- Job: carry helium at 20 bar from a capsule to the regulator on top of a ring tank, behind a solar panel of a lunar orbiter.
- Datum, in mm: x runs outward from the craft's axis, square to the capsule; y runs along the capsule; z = 0 is the deck's top, positive away from the tank.
- Start: (738, 455, −602), leaving along +z.
- Finish: (531, 193, −63), heading toward the craft's axis in a plane 20° round from x and climbing 8°.
- Fittings: ferrule couplings for 12 mm tube, 10 mm deep.
- Inner limit: tank wall at radius 665, with a 150 radius shoulder above z = −240 and up to 10 of blanket.
- Outer limit: the panel's inner face, at x = 882 where z = −602 and x = 796 where z = −150.
- Upper limit: the panel's cleat under the deck, from x = 579 out to the panel and from y = 175 to 215, with its lower edges at z = −55.
- Lower limit: the capsule, 224 across, on the line x = 738, z = −628.5; its domed end reaches y = 437, with up to 6 of blanket.
- Environment: vacuum, after a launch at 6 g.
- Quantity: two a year.

The capsule's outlet lies 455 mm along y and the regulator only 193, so the line must come back sideways as it climbs. It does this in one sloping leg low down, then rises almost straight along the tank.

Four bends of 36° to 52° are enough. All have a 30 mm centreline radius, two and a half times the tube's diameter, and come from one former. The first straight is 55 mm long, which clears the coupling nut before the tube turns.

The tube is stainless 304, 12 × 1 mm. At 20 bar its hoop stress is 2 × 5/1 = 10 MPa, so handling and the ferrules' grip matter more than pressure. The route keeps over 50 mm from the tank up to its last bend, 27 mm at the regulator, and about 100 mm from the panel. The tube leaves its first nut 14 mm from the capsule's end and crosses the dome with over 30 mm to spare. The tightest gap is just under 10 mm, where the last straight passes below the panel's cleat; look at it again once the panel is on.

CAD program (FreeCAD, mm):

```python
"""Far pressurant line."""

import FreeCAD as App
import Part
from FreeCAD import Vector
import math

TANK_R = 515
MAIN_TOP, MAIN_ARC = -90, 150
LUG_HEIGHT = 14
VALVE_LATITUDE = 82  # latitude of the valve seats on the main tank
CAPSULE_HALF = 312
CAPSULE_OUT = 738
BOSS_SIZE = 25
BOSS_PORT = 18
YOKE_TOP = -608
YOKE_T = 8
CAPSULE_Z = YOKE_TOP - YOKE_T - BOSS_SIZE / 2
PIPE_D, PIPE_WALL, PIPE_BEND, PIPE_SOCKET, UNION_HEIGHT = 12, 1, 30, 10, 24
VALVE_SIZE = (70, 36, 36)
REGULATOR_AZIMUTH = 20


def rounded_path(points, radii):
    """Straights and arcs through points, with a radius at each inner one."""
    edges, start = [], points[0]
    for before, here, after, radius in zip(points, points[1:], points[2:], radii):
        a, b = (before - here).normalize(), (after - here).normalize()
        half = a.getAngle(b) / 2
        enter, leave = (here + way * (radius / math.tan(half)) for way in (a, b))
        middle = here + (a + b).normalize() * (radius / math.sin(half) - radius)
        edges += [Part.LineSegment(start, enter).toShape(), Part.Arc(enter, middle, leave).toShape()]
        start = leave
    return edges + [Part.LineSegment(start, points[-1]).toShape()]


def on_shoulder(azimuth, height, latitude):
    """On the main tank's forward shoulder: z out of the tank, x aft along it."""
    turn = App.Placement(Vector(0, 0, 0), App.Rotation(Vector(0, 0, 1), azimuth))
    lean = App.Placement(Vector(TANK_R, 0, MAIN_TOP - MAIN_ARC), App.Rotation(Vector(0, 1, 0), 90 - latitude))
    return turn * lean * App.Placement(Vector(0, 0, MAIN_ARC + height), App.Rotation())


def valve_seat(azimuth):
    return on_shoulder(azimuth, LUG_HEIGHT, VALVE_LATITUDE)


UNION_SEAT = UNION_HEIGHT - PIPE_SOCKET
BOSS_PIPE_Z = CAPSULE_Z + BOSS_SIZE / 2 + UNION_SEAT


def from_valve(azimuth, length):
    return valve_seat(azimuth).multVec(Vector(VALVE_SIZE[0] / 2 - PIPE_SOCKET + length, 0, VALVE_SIZE[2] / 2))


def pressurant_run(shift):
    """From a capsule's boss over the main tank to its regulator, in the capsule's frame."""
    s = shift + CAPSULE_HALF + BOSS_PORT
    over = [Vector(705, 262, -380), Vector(685, 250, -150)]
    return [Vector(CAPSULE_OUT, s, BOSS_PIPE_Z), Vector(CAPSULE_OUT, s, BOSS_PIPE_Z + 70), *over, from_valve(REGULATOR_AZIMUTH, 88), from_valve(REGULATOR_AZIMUTH, 0)]


def swept_tube(points, outside, bore):
    path = Part.Wire(rounded_path(points, [PIPE_BEND] * len(points)))
    outer, inner = (
        path.makePipeShell([Part.Wire(Part.makeCircle(size / 2, points[0], points[1] - points[0]))], True, False)
        for size in (outside, bore)
    )
    return outer.cut(inner)


corners = pressurant_run(125)

result = swept_tube(corners, PIPE_D, PIPE_D - 2 * PIPE_WALL)
Part.show(result)
```
